- Sits on a gantry's mast, holds the moving end of a drag chain and leads its lines down to a tray on the beam.
- Datum: mast axis and the chain's seat; x along travel, y outward, z up.
- Mast: 80 x 80 steel tube, joined for good; its length is free.
- Chain bracket: two M5 screws at x -357, y 105.5 and 269.5. Chain and lines weigh on it with 150 N.
- Lines leave it in seven lanes, 20 apart, centred at y 187.5. Tie them there.
- They go down at about y -70, in lanes at x -239 and from x -197 to -97. Tie them again near z -357.
- Bend no line round less than 140 radius.
- A fixed tray passes below, its top at z -12.5, from y 85 outward. Posts stand at y 290.
- 100 a year.

Nothing may hang below z -12.5 under the chain's end, so no rib fits and the plate must be stiff by itself. The chain's screws sit 317 from the mast's wall. With 190 mm of width, 8 mm steel droops 150 x 317³ / (3 x 210,000 x 8,107) = 0.9 mm. Twist at the mast adds about as much, which leaves 2.7 mm over the tray; 3 mm steel would touch it. But the ties' straps pass under the deck and take about 1.5 of that, and the 1.2 left is too little over a long welded tray. So the deck is welded to the mast with its chain end 2 mm high: it then settles level under the load, and about 3 mm stays free under the straps. A shim of 80 x 2 / 397 = 0.4 mm on the mast's wall toward the chain gives this rise, as the tube is 80 wide and the screws sit 397 from its far wall. The part itself stays flat, and the model shows it as it lies under the load.

The deck reaches over the mast, where it is welded. From its inner edge a strip 195 wide is rolled down to an inner radius of 140, so the lines lie on a back of 148. The curve starts inside y 85, clear of the fixed tray.

Before that the lines turn a quarter sideways on the deck, between their ties at x -320 and the curve's start at y 78. Only the two outermost lanes have room for a radius of 140 there: the one from y 247.5 to x -97 has 223 by 169, the one from y 227.5 to x -117 has 203 by 149. The innermost, from y 127.5 to x -239, has 81 by 50. So the other five lanes miss the limit. The laser's fibre, planned at y 167.5, and the hoses tied to it would have only 143 by 90. Before the lines are fitted, they must change places with the motor cables in the outermost lane, 80 further out, where 140 fits. The lines' designer is asked to plan them so. The slots beside each lane hold either bundle. The motor cables, up to 10 thick, and the oil hose, 4 thick, bear a radius of 50 where they lie still. But they still miss the limit, and no tray cures that within the brief: the lane at x -239 lies only 118 from the chain's screws, too near for a quarter turn of 140. The lead engineer must choose before the lines are fitted: allow these lines a radius of 50 here, or have their lanes down to the beam moved, the innermost by 59 toward the mast and 91 inward.

Eight tie slots stand behind the chain and nine in the ramp, one on each side of every lane. They are 16 x 8, wide enough to laser-cut cleanly in this thickness. Two M5 holes are tapped for the bracket.

The part in build123d (millimetres):

```python
"""Mast tray. Carries the drag chain's moving end, and leads the lines over a round down to the tray on the beam.

The brief's datum, on the mast's axis at the chain's seat, lies here at x -65, y 1570, z 1857.5; the axes point the same way.
Drawn as it lies under the chain's load: it is welded to the mast with its chain end 2 higher.
"""

import math
from build123d import *

CABIN_HALF = 1950
SKIN = 2
PANEL_DEPTH = 40
FRAME_OUT = CABIN_HALF - PANEL_DEPTH
POST_D = 50
GANTRY_X = -7050
OVERRUN = 10
TRAY_T = 3
LANE_PITCH = 20
PX = (1, 0, 0)
NX = (-1, 0, 0)
PY = (0, 1, 0)
UP = (0, 0, 1)
CUT = Mode.SUBTRACT


def about(middle, size):
    return middle - size / 2, middle + size / 2


def mid(span):
    return (span[0] + span[1]) / 2


def row(count, pitch, middle=0):
    return [middle + pitch * (k - (count - 1) / 2) for k in range(count)]


def aim(point, way, x_way=None):
    """A place whose z points along way."""
    return Location(Plane(point, x_dir=x_way or (PY if way[0] else PX), z_dir=way))


def across(axis, at):
    return {"X": Plane.YZ.offset(at), "Y": Plane.XZ.offset(-at), "Z": Plane.XY.offset(at)}[axis]


def push(sketch, axis, span, mode):
    extrude(sketch, amount=max(span) - min(span), dir={"X": PX, "Y": PY, "Z": UP}[axis], mode=mode)


def rounds(axis, span, diameter, places=((0, 0),), mode=Mode.ADD):
    with BuildSketch(across(axis, min(span)), mode=Mode.PRIVATE) as section:
        with Locations(*places):
            Circle(diameter / 2)
    push(section.sketch, axis, span, mode)


def holes(axis, span, diameter, places=((0, 0),)):
    rounds(axis, span, diameter, places, CUT)


def slots(axis, span, length, width, places, angle=0):
    with BuildSketch(across(axis, min(span)), mode=Mode.PRIVATE) as section:
        with Locations(*places):
            SlotOverall(length, width, rotation=angle)
    push(section.sketch, axis, span, CUT)


def prism(axis, span, outline, mode=Mode.ADD):
    """An outline of corners (u, v) or (u, v, radius), extruded."""
    with BuildSketch(across(axis, min(span)), mode=Mode.PRIVATE) as section:
        Polygon(*[corner[:2] for corner in outline], align=None)
        for u, v, radius in (corner for corner in outline if len(corner) == 3):
            fillet(section.vertices().sort_by_distance((u, v, 0))[0], radius)
    push(section.sketch, axis, span, mode)


def folded(axis, span, path, thickness=SKIN, radius=None):
    """Sheet bent along a path, which is the face on the outside of the first bend. A third number at a corner is its own inner radius."""
    points = [Vector(*corner[:2]) for corner in path]
    ways = [(b - a).normalized() for a, b in zip(points, points[1:])]
    turns = [math.copysign(1, a.cross(b).Z) for a, b in zip(ways, ways[1:])]
    normals = [Vector(-way.Y, way.X) * turns[0] for way in ways]
    face, back = [], []
    for k, point in enumerate(points):
        before, after = normals[max(k - 1, 0)], normals[min(k, len(ways) - 1)]
        other = point + (before + after) * (thickness / (1 + before.dot(after)))
        radii = [(), ()]
        if 0 < k < len(ways):
            inner = path[k][2] if len(path[k]) == 3 else radius or thickness
            radii = [(inner + thickness,), (inner,)][::int(turns[k - 1] * turns[0])]
        face.append((point.X, point.Y, *radii[0]))
        back.append((other.X, other.Y, *radii[1]))
    prism(axis, span, face + back[::-1])


GANTRY = Pos(GANTRY_X, 0, 0)
MAST_AT = (-65, 1570)
DRAG_R = 200
DRAG_STUB = 30
DRAG_GAP = OVERRUN + 2
LONG_TIE = 80
BRACKET_SCREW = 43
LONG_DRAG, CROSS_DRAG = (45, 150, 64, 176, 67), (35, 125, 50, 145, 56)
LONG_TRAY_Y = (1655, FRAME_OUT - POST_D)
LONG_TRAY_Z = 1445
LONG_BEND_X, LONG_LYING = GANTRY_X - 495, 51 * LONG_DRAG[4]
CROSS_DRAG_X = -212
LONG_FIXED = aim((LONG_BEND_X + LONG_LYING, mid(LONG_TRAY_Y), LONG_TRAY_Z + TRAY_T), UP, NX)  # x of a chain's end runs toward its bend
MOTOR_LANE_X = -304


def drag_floor(size):
    return (size[2] - size[0]) / 2


def drag_lanes(size):
    return row(size[1] // LANE_PITCH, LANE_PITCH)


def drag_slots(size, behind):
    """Tie slots on both sides of each lane."""
    return [(-behind, y) for y in row(len(drag_lanes(size)) + 1, LANE_PITCH)]


def drag_screws(size, behind):
    return [(-behind, y) for y in about(0, size[3] - 12)]


def seen_from(place, end, points):
    """Points (x, y) of a chain's end, in the coordinates of the piece at that place."""
    return [tuple((place.inverse() * end * Pos(x, y, 0)).position)[:2] for x, y in points]


LONG_MOVING = LONG_FIXED * Pos(LONG_LYING - DRAG_STUB, 0, 2 * DRAG_R + drag_floor(LONG_DRAG))
MAST_TRAY_T, MAST_TRAY_Z, RAMP_X, RAMP_Y, RAMP_R, RAMP_TIE_Z = 8, LONG_MOVING.position.Z, (-330, -135), 1500, 140, 1500

top, ramp, slot = (MAST_TRAY_Z - MAST_TRAY_T, MAST_TRAY_Z), (RAMP_Y, RAMP_Y + MAST_TRAY_T), (2 * MAST_TRAY_T, MAST_TRAY_T)
back, front, outer, inner = LONG_MOVING.position.X - GANTRY_X + DRAG_GAP, MAST_AT[0] + 50, LONG_TRAY_Y[1] - 10, LONG_TRAY_Y[0] + 5
with BuildPart() as trough:
    folded("X", RAMP_X, [(outer, top[1]), (RAMP_Y, top[1]), (RAMP_Y, RAMP_TIE_Z - 40)], MAST_TRAY_T, RAMP_R)
    prism("Z", top, [(back, outer, 5), (back, inner, 5), (front - 100, inner, 5), (front - 100, MAST_AT[1] - 50, 8), (front, MAST_AT[1] - 50, 8), (front, outer, 100)])
    holes("Z", top, 5, seen_from(GANTRY, LONG_MOVING, drag_screws(LONG_DRAG, BRACKET_SCREW)))
    holes("Z", top, 50, [MAST_AT])
    slots("Z", top, *slot, seen_from(GANTRY, LONG_MOVING, drag_slots(LONG_DRAG, LONG_TIE)))
    slots("Y", ramp, *slot, [(x, RAMP_TIE_Z) for x in [*about(MOTOR_LANE_X, LANE_PITCH), *(CROSS_DRAG_X + y for _, y in drag_slots(CROSS_DRAG, 0))]], 90)

result = trough.part
```
